A small air slide's carriage runs on this rail, on two rows of 2 mm balls. Take the rail's centre plane and the floor of its seat as datum. The seat is a dovetail groove in a 443 mm aluminium barrel, with 45° flanks and R0.6 roots; its mouth, 2.1 above the floor, runs from 2.1 in front of the centre plane to 6.1 behind it, and its rear lip is rolled down after the rail is in. Ball centres lie 5.1 either side, 4.6 up. Plastic bars 0.8 high, which keep the balls in the carriage, reach in at ball height to 3.2 from the centre. The carriage's tunnel is 10.6 wide with its roof 6.6 up, and rubber wipers sweep the rail.

The worst load is 650 N sideways, 15.1 above the floor. The carriage covers 415 mm of the length. The grinder has plain wheels only. 1,500 a year.

Ball contact decides the material: stainless 420, milled from bar, hardened, then ground on foot, top, sides and grooves.

The rail is 6.3 high and its head 10 wide, 0.3 clear of the tunnel. Each groove is a gothic arch of 1.06 radius, so a ball touches it at 45° above and below and one row carries load both ways. The grinder's plain wheels cannot make these arcs as they stand: straight passes leave steps or flats, and on a flat a ball's contact pressure is about twice that in the arc. Before the rail is made, a wheel must be dressed to the arch, with both its flanks at R1.06. A relief 1 high, cut 2 deep from each side through the groove, gives the retaining bars room, and leaves a 6 mm web.

That web leaves too little metal round screw heads, so the rail is held by its foot alone. The foot is 10.3 wide and stays clear of the seat's round roots, so it bears on the flanks. It reaches out behind the head, where a roller can get at the lip.

Both ends taper by 0.8 a side over 3 mm to lead balls and wipers on. At 442.4 mm the rail stays 0.3 short of each barrel end.

CAD program (CadQuery, mm):

```python
"""Rail. Its dovetail foot lies in the barrel, so that no screw breaks its top, and reaches out behind, where the roller gets at the lip.
x runs along the rail from its middle, y (also called u) to the rear from its centre plane, and z up from the barrel's underside: the seat's floor is at z = 22.4."""

import math
import cadquery as cq

barrel_l = 443
barrel_h = 24.5
rail_l = barrel_l - 0.6
rail_w = 10
rail_top = 28.7
rail_under = 24.8
dovetail_z = 22.4
dovetail_us = (-4.2, 8.2)
dovetail_angle = 45
foot_land, foot_break = 1.05, 0.45
rail_lead, rail_lead_l = 0.8, 3  # both ends taper, for the wipers and balls
edge_break = 0.3
ball_d, ball_u, ball_z = 2, 5.1, 27
groove_r, flank_to = 1.06, 57  # gothic arch, four contacts at 45 degrees; each flank runs out on a tangent
relief_w, relief_u = 1, 3  # room for the carriage's retaining bar
channel_play = 0.1
arch_shift = (groove_r - ball_d / 2) * math.sqrt(0.5)


def tan(degrees):
    return math.tan(math.radians(degrees))


def flank(degrees, grow=0):
    """Depth and height, from the balls' centre, of a point on a groove's upper flank."""
    r, angle = groove_r + grow, math.radians(degrees)
    return r * math.cos(angle) - arch_shift, r * math.sin(angle) - arch_shift


def gothic_arch(side, grow=0):
    """A ball groove on that side of the balls: -1 in the rail, 1 in the carriage."""
    edge = flank(flank_to, grow)
    mouth = (-channel_play, edge[1] + (edge[0] + channel_play) / tan(flank_to))
    apex = flank(math.degrees(math.asin(arch_shift / (groove_r + grow))), grow)
    upper, lower = ([(ball_u + side * depth, ball_z + way * height) for depth, height in (apex, flank(45, grow), edge, mouth)] for way in (1, -1))
    return (
        cq.Workplane("YZ")
        .moveTo(*upper[0])
        .threePointArc(upper[1], upper[2])
        .lineTo(*upper[3])
        .lineTo(*lower[3])
        .lineTo(*lower[2])
        .threePointArc(lower[1], upper[0])
        .close()
    )


def dovetail_at(z):
    """u of the dovetail's front and rear flank."""
    inset = (z - dovetail_z) / tan(dovetail_angle)
    return dovetail_us[0] + inset, dovetail_us[1] - inset


half, land_z = rail_w / 2, dovetail_z + foot_land * tan(dovetail_angle)
front, rear = dovetail_at(land_z)
profile = [
    (front + foot_break, dovetail_z), (rear - foot_break, dovetail_z), (rear, dovetail_z + foot_break), (rear, land_z),
    (dovetail_at(barrel_h)[1], barrel_h), (half, barrel_h), (half, rail_top), (-half, rail_top), (-half, rail_under),
    (dovetail_at(rail_under)[0], rail_under), (front, land_z), (front, dovetail_z + foot_break),
]

groove = gothic_arch(-1).extrude(rail_l / 2, both=True)
reliefs = (
    cq.Workplane("YZ")
    .pushPoints([(half, ball_z), (-half, ball_z)])
    .rect(rail_w - 2 * relief_u, relief_w)
    .extrude(rail_l / 2, both=True)
)
leads = (
    cq.Workplane("XY", origin=(0, 0, barrel_h))
    .polyline([(rail_l / 2 - rail_lead_l, half), (rail_l / 2, half - rail_lead), (rail_l / 2, half)])
    .close()
    .extrude(rail_top - barrel_h)
    .mirror("XZ", union=True)
    .mirror("YZ", union=True)
)

rail = (
    cq.Workplane("YZ")
    .polyline(profile)
    .close()
    .extrude(rail_l / 2, both=True)
    .cut(groove)
    .cut(groove.mirror("XZ"))
    .cut(reliefs)
    .faces(">Z")
    .edges()
    .chamfer(edge_break)
    .cut(leads)
)

result = rail
```
